- Needed: 10,000 a year, as the lower closure of a micro servo that works under 1 m of water. It also houses the control board.
- Datum: x from the servo's centre, z from its underside. The cable end is at x 11.5.
- The case above meets it at z 6.5. Its lip has radius 5.03 about x 5.4 and runs back along both sides to x -3.2. It is 1 mm deep, but only 0.35 beyond x 8, where it passes over the boot. A seal ring of 0.5 mm cord lies round lip and motor.
- The motor hangs in at x -5.1: 10 mm across, down to z 1.0.
- Board: 8.6 x 9.8 x 0.8, from x 0.2 to 8.8, underside at z 2.0. Parts hang 1.0 mm below it, and solder joints lie near its edges. Insulating film is 0.1 mm.
- Rubber cable boot: neck 4.6 x 2.8 and 2.6 long, centred at z 5.2, with a 6 mm wide flange inside.
- Four M1.4 screws at x ±10.2, y ±4.7; heads 2.4 mm across and 0.55 high, seated at z 1.4, each with a ring of 0.4 mm cord.

Everything here hangs from above or is laid in, so the cover is an open tray that a mill reaches from the top. The underside and screw seats follow in a second set-up. It is 6061-T6, anodised.

The chamber has radius 5.05, 0.02 over the lip, so the lip centres it. A rebate 0.4 deep squeezes the 0.5 cord by a fifth while the metal faces meet. Its outer rim is only 0.37 mm thick along the sides.

The floor is 0.7 mm, which leaves 0.3 under the motor. The board rests on a ledge at each end, by 0.2 and 0.6 mm; between them the sump is as wide as the chamber, so no joint touches metal. With the film in, 0.2 mm remains under the tallest part.

The notch is 4.4 x 2.6 and squeezes the boot's neck by 0.1 a side. Corner reliefs 1.4 deep sink the screw heads.

The model, in CadQuery:

```python
"""Bottom cover."""

import math
import cadquery as cq

LENGTH, WIDTH, CORNER_R = 23, 12, 1
Z_LOWER_SEAM = 6.5
BOTTOM_EDGE = 0.2
BARREL_R, BARREL_BLEND = 6.35, 4
Z_BARREL, BARREL_RUNOUT = 1.2, 2
STAGES = [(0.2, 8, 40, 0.8), (0.2, 12, 40, 1), (0.2, 10, 42, 2), (0.3, 10, 30, 3.4)]
CENTRES = [module * (pinion + wheel) / 2 for module, pinion, wheel, _ in STAGES]
X_OUTPUT = 5.7
X_MIDDLE = X_OUTPUT - CENTRES[3]
X_MOTOR = X_MIDDLE - CENTRES[0]
SPIGOT_PLAY = 0.02
CORNER_POCKET_R = 1.3
REBATE_DEPTH = 0.4
REBATE_W = 0.6
SCREW_SEAL_D = 2
SCREW_SEAL_DEPTH = 0.5
SCREW_INSET = 1.3
SCREW_HOLE_D = 1.5
RELIEF_R, RELIEF_DEPTH = 1.3, 1.4
SCREWS = [(sx * (LENGTH / 2 - SCREW_INSET), sy * (WIDTH / 2 - SCREW_INSET)) for sx in (1, -1) for sy in (1, -1)]
X_CHAMBER = 5.4
LIP_R = 5.03
Z_FLOOR, Z_LEDGE, X_MOTOR_PIT = 0.7, 2, 0
SUMP_FROM, SUMP_TO = 0.4, 8.2  # the board lies on a ledge at each end, clear of its pads
NOTCH_W, NOTCH_H, X_BOOT_SEAT = 4.4, 2.6, 8.9
Z_LEAD = Z_LOWER_SEAM - NOTCH_H / 2


def stadium(x0, x1, radius, z0, z1):
    """Two half circles about x0 and x1 on the centre line, and what lies between them."""
    return (
        cq.Workplane("XY", origin=((x0 + x1) / 2, 0, z0))
        .slot2D(x1 - x0 + 2 * radius, 2 * radius)
        .extrude(z1 - z0)
    )


def case_body():
    """The lower case, with the swelling round the motor."""
    barrel = cq.Workplane("XY", origin=(X_MOTOR, 0, 0)).circle(BARREL_R).extrude(Z_LOWER_SEAM)
    return (
        cq.Workplane("XY")
        .box(LENGTH, WIDTH, Z_LOWER_SEAM, centered=(True, True, False))
        .edges("|Z")
        .fillet(CORNER_R)
        .union(barrel)
        .edges("|Z")
        .filter(lambda e: abs(e.Center().x - X_MOTOR) < BARREL_R / 2)
        .fillet(BARREL_BLEND)
    )


def cut_stadium(radius, x0, x1, z0, z1):
    """The part of the bottom cover's long round room that lies between x0 and x1, with rounded corners."""
    span = cq.Workplane("XY", origin=((x0 + x1) / 2, 0, z0)).rect(x1 - x0, WIDTH).extrude(z1 - z0)
    return (
        stadium(X_MOTOR, X_CHAMBER, radius, z0, z1)
        .intersect(span)
        .edges("|Z")
        .filter(lambda e: min(abs(e.Center().x - x0), abs(e.Center().x - x1)) < 1e-3)
        .fillet(CORNER_POCKET_R)
    )


def chamber(x_end, z0, z1):
    """The room in the bottom cover for the lip, the motor's end, the board and the boot's inner flange."""
    return cut_stadium(LIP_R + SPIGOT_PLAY, -LENGTH / 2, x_end, z0, z1)


def sump():
    """The room under the board, as wide as the chamber so that no solder joint lies on metal."""
    return cut_stadium(LIP_R + SPIGOT_PLAY, SUMP_FROM, SUMP_TO, Z_FLOOR, Z_LEDGE)


def screw_reliefs():
    return (
        cq.Workplane("XY")
        .pushPoints([(x + math.copysign(RELIEF_R, x), y + math.copysign(RELIEF_R, y)) for x, y in SCREWS])
        .rect(4 * RELIEF_R, 4 * RELIEF_R)
        .extrude(RELIEF_DEPTH)
        .edges("|Z")
        .fillet(RELIEF_R)
    )


def round_step(places, diameter, z0, z1):
    return cq.Workplane("XY", origin=(0, 0, z0)).pushPoints(places).circle(diameter / 2).extrude(z1 - z0)


# The swelling runs out above the bottom face
runout = (
    cq.Workplane("YZ")
    .pushPoints([(side * (WIDTH / 2 + 2 * BARREL_RUNOUT), Z_BARREL - 2 * BARREL_RUNOUT) for side in (1, -1)])
    .rect(4 * BARREL_RUNOUT, 6 * BARREL_RUNOUT)
    .extrude(LENGTH, both=True)
    .edges("|X")
    .fillet(BARREL_RUNOUT)
)
cover = case_body().cut(runout).faces("<Z").edges().chamfer(BOTTOM_EDGE)
cover = cover.cut(screw_reliefs())

# Rebate for the seam ring, chamber, pit for the motor's end, sump between the board's ledges
cover = (
    cover.cut(stadium(X_MOTOR, X_CHAMBER, LIP_R + REBATE_W, Z_LOWER_SEAM - REBATE_DEPTH, Z_LOWER_SEAM))
    .cut(chamber(X_BOOT_SEAT, Z_LEDGE, Z_LOWER_SEAM))
    .cut(chamber(X_MOTOR_PIT, Z_FLOOR, Z_LEDGE))
    .cut(sump())
)

# Notch for the boot, seats for the screw rings
notch = cq.Workplane("XY", origin=(X_BOOT_SEAT, 0, Z_LEAD)).box(
    LENGTH / 2, NOTCH_W, NOTCH_H, centered=(False, True, True)
)
cover = (
    cover.cut(notch)
    .cut(round_step(SCREWS, SCREW_HOLE_D, RELIEF_DEPTH, Z_LOWER_SEAM))
    .cut(round_step(SCREWS, SCREW_SEAL_D, RELIEF_DEPTH, RELIEF_DEPTH + SCREW_SEAL_DEPTH))
)

result = cover
```
